The rear cover of a laboratory pump slides on from behind over a steel chassis 146 mm wide, and two hands lift the whole pump by it, at about 35 N. With x from the mid-plane, y forward from the chassis's rear face and z up from the bench, it meets a front housing 181 mm wide and 187 high, from z 7.6 to 195, at a seam that runs from y 203 at the base to y 166 at the top, where the front's tongue stands out 3.5 mm, 1.4 mm under the surface; M3 threads in the chassis lie at x ±61, z 32 and 122, fittings that must stay reachable cover x -51 to 49, z 25 to 127, and air enters the chassis floor through two rows of 17 slots at y 174 and 188, spaced 4.4 mm. Water and ethanol spilled on top must not run into the rear fittings, no air opening may pass a 2.5 mm probe, and 2,000 are made a year.

Curved sides, a lapped seam and drainage in one piece point to injection moulding, in flame-retardant ABS with 3 mm walls. The mould opens rearward, so the sides carry 0.8° of draft.

At the seam the wall thins to a 1.2 mm lip, which covers the tongue with 0.2 mm of play. The rear opening, 108 × 107 mm, clears all the fittings.

The top has a trough whose floor falls 2 mm toward the rear, so a spill leaves there, just above the fittings. A gutter standing 9 mm behind the rear wall catches it. Its floor drops 3 mm from the middle to both ends, which lie 68 mm out, 14 mm beyond the opening's edge.

The floor slots repeat the chassis's pattern at 2.2 mm wide and widen slightly outward to release their slide. Another slide forms the gutter's channel.

The part in CadQuery (millimetres):

```python
"""Shell. Here y runs rearward, with the chassis's rear face at y 245; x is from the mid-plane and z up from the bench."""

import math
import cadquery as cq

SIDES, DRAFT = (-1, 1), 1
WALL = 3
CORNER_X = 74
BOTTOM_Z = 7.6
REAR_Y = 248
SIDE_DRAFT = 0.8
WIDEST_Y = 48
LAP = 3.5
SEAM_GAP = 0.5
CREASE_R = 3
BACK = {"crown": [(30, 196.5), (77, 194.5), (114, 191.5), (161, 185.5), (207, 176.5), (255, 164.5)],
        "edge": [(30, 184), (77, 182), (114, 179), (161, 173), (207, 164), (255, 152)],
        73: [(30, 191), (77, 189), (114, 186), (161, 180), (207, 171), (255, 159)],
        79: [(30, 160.5), (71, 159), (110, 156), (155, 149), (200, 138), (255, 121)],
        92: [(30, 132), (66, 131), (103, 128.5), (146, 121), (192, 110), (255, 92)]}
SIDE = [(85.5, BOTTOM_Z), (87.5, 14), (90.5, 72), (85, 150)]  # half width against height
SEAM = [(42, 0), (40, 44), (42.5, 73), (49, 98), (58, 121), (66, 140), (70, 162), (75, 182), (79, 200)]
TROUGH = [(125, 37, 151.5), (255, 47, 149.5)]
REAR_OPENING = (108, 107, 75.5)  # width, height, middle
GUTTER_X, GUTTER_Y, GUTTER_TOP, GUTTER_FLOOR, GUTTER_WALL = 68, 257, 143, (136, 133), 2.4  # leads what leaves the trough past the rear opening
LAP_WALL = 1.2
REAR_SCREWS = [(s * 61, z) for s in SIDES for z in (32, 122)]
SLOT, SLOT_PITCH = (2.2, 12), (4.4, 14.5)
INTAKE = (0, 64, 17, 2)  # middle x and y, columns, rows


def side_view(x, points, inset, corners):
    """A wire across x: a smooth line through the points, moved inward, and closed over the corners."""
    line = cq.Edge.makeSpline([cq.Vector(*p) for p in points])
    moved, along = [], 0
    for last, p in zip([points[0], *points], points):
        along += math.dist(last, p)  # the parameter of a spline grows with its chords
        moved.append(cq.Vector(*p) + line.tangentAt(along, "parameter").cross(cq.Vector(0, 0, inset)))
    return (
        cq.Workplane("YZ", origin=(x, 0, 0))
        .spline(moved)
        .polyline(corners(moved[0], moved[-1]), includeCurrent=True)
        .close()
        .val()
    )


def barrel(y, inset):
    """The section of the bulged sides and the bottom."""
    (x0, z0), *arc = [(x - inset, z) for x, z in SIDE]
    foot, (low, mid, top) = (x0 + inset / 3, z0 + inset), [(x, z + inset / 3) for x, z in arc]
    left_foot, left_low, left_mid, left_top = [(-x, z) for x, z in (foot, low, mid, top)]
    return (
        cq.Workplane("XZ", origin=(0, y, 0))
        .moveTo(*left_low)
        .lineTo(*left_foot)
        .lineTo(*foot)
        .lineTo(*low)
        .threePointArc(mid, top)
        .lineTo(top[0], 205)
        .lineTo(-top[0], 205)
        .lineTo(*left_top)
        .threePointArc(left_mid, left_low)
        .close()
        .val()
    )


def hull(inset=0):
    """The smooth body of the shell, less a wall of inset; it runs on past the seam."""
    rim = [tuple(a + (b - a) * (95 / CORNER_X) ** 2 for a, b in zip(p, q)) for p, q in zip(BACK["crown"], BACK["edge"])]
    under = lambda a, b: [(b.x, -9), (a.x, -9)]
    over = lambda a, b: [(b.x, 230), (-30, 230), (-30, a.y)]
    cove = cq.Solid.makeLoft([side_view(x - 0.76 * inset, BACK[x], 0.72 * inset, over) for x in (73, 79, 92)])
    top = cq.Solid.makeLoft([side_view(x, row, inset, under) for x, row in ((-95, rim), (0, BACK["crown"]), (95, rim))])
    sides = cq.Solid.makeLoft([barrel(y, inset + (y - WIDEST_Y) * math.tan(math.radians(SIDE_DRAFT))) for y in (35, REAR_Y - inset)])
    return (
        cq.Workplane(obj=top)
        .intersect(cq.Workplane(obj=sides))
        .cut(cq.Workplane(obj=cove).add(cove.mirror("YZ")))
    )


def before_seam(shift):
    """All that lies in front of the seam, moved back by shift."""
    seam = [(y + shift, z) for y, z in SEAM]
    return (
        cq.Workplane("YZ")
        .spline(seam)
        .lineTo(seam[-1][0], 260)
        .lineTo(-60, 260)
        .lineTo(-60, -60)
        .lineTo(seam[0][0], -60)
        .close()
        .extrude(150)
        .mirror("YZ", union=True)
    )


def trough(inset):
    """The hollow in the top of the shell."""
    sections = []
    for y, half, floor in TROUGH:
        low, high = half + inset, half + 12 + inset
        section = (
            cq.Sketch()
            .polygon([(-high, 203), (-low, floor - inset), (low, floor - inset), (high, 203), (-high, 203)])
            .vertices("<Y")
            .fillet(4 + inset)
        )
        sections.append(section.moved(cq.Location((0, 0, inset - y))))
    return (
        cq.Workplane("XZ")
        .placeSketch(*sections)
        .loft()
        .faces("<Y")
        .edges("not >Z")
        .fillet(3 + inset)
    )


def eave(inset):
    """The outer section of the gutter, moved inward."""
    middle, end = [z - GUTTER_WALL for z in GUTTER_FLOOR]
    slope = (middle - end) / GUTTER_X
    x, top = GUTTER_X - inset, GUTTER_TOP - inset
    middle += inset * math.hypot(1, slope)
    end = middle - slope * x
    return (
        cq.Sketch()
        .polygon([(-x, end), (0, middle), (x, end), (x, top), (-x, top), (-x, end)])
        .vertices(">Y")
        .fillet(2 - inset)
    )


def gutter_room():
    """The channel of the gutter, which falls to both ends."""
    (middle, end), x, lip = GUTTER_FLOOR, GUTTER_X + 1, GUTTER_Y - GUTTER_WALL
    across = (
        cq.Workplane("YZ", origin=(-x, 0, 0))
        .polyline([(REAR_Y - 1, end), (lip, end), (lip + 2, 250), (REAR_Y - 1, 250)])
        .close()
        .extrude(2 * x)
    )
    return (
        cq.Workplane("XZ", origin=(0, REAR_Y, 0))
        .polyline([(-x, end), (0, middle), (x, end), (x, 250), (-x, 250)])
        .close()
        .extrude(REAR_Y - GUTTER_Y)
        .intersect(across)
    )


def intake_slots():
    x, y, columns, rows = INTAKE
    return (
        cq.Workplane("XY", origin=(x, y, BOTTOM_Z + WALL + 1.5))
        .rarray(*SLOT_PITCH, columns, rows)
        .slot2D(SLOT[1], SLOT[0], 90)
        .extrude(-8, taper=-DRAFT)
    )


def is_ridge(edge):
    middle = edge.positionAt(0.5)
    return edge.Length() > 110 and 40 < middle.y < 200 and (middle.z > 165 or abs(middle.x) > 80)


shell = hull().cut(trough(0))
shell = shell.edges().filter(is_ridge).fillet(CREASE_R)
shell = shell.faces(">Y").edges().fillet(2)
shell = shell.cut(before_seam(SEAM_GAP))
shell = shell.cut(hull(WALL).cut(trough(WALL)))
shell = shell.cut(hull(LAP_WALL).intersect(before_seam(LAP + 0.5)))  # rebate for the tongue

rear = (
    cq.Sketch()
    .push([(0, REAR_OPENING[2])])
    .rect(*REAR_OPENING[:2])
    .reset()
    .vertices()
    .fillet(4)
    .reset()
    .push(REAR_SCREWS)
    .circle(1.9)
    .reset()
)
shell = shell.cut(cq.Workplane("XZ", origin=(0, REAR_Y, 0)).placeSketch(rear).extrude(WALL + 1))

reach = GUTTER_Y - REAR_Y + 0.5
gutter = (
    cq.Workplane("XZ", origin=(0, REAR_Y - 0.5, 0))
    .placeSketch(eave(0), eave(reach * math.tan(math.radians(DRAFT))).moved(cq.Location((0, 0, -reach))))
    .loft()
)
shell = shell.union(gutter).cut(gutter_room()).cut(intake_slots())

result = shell
```
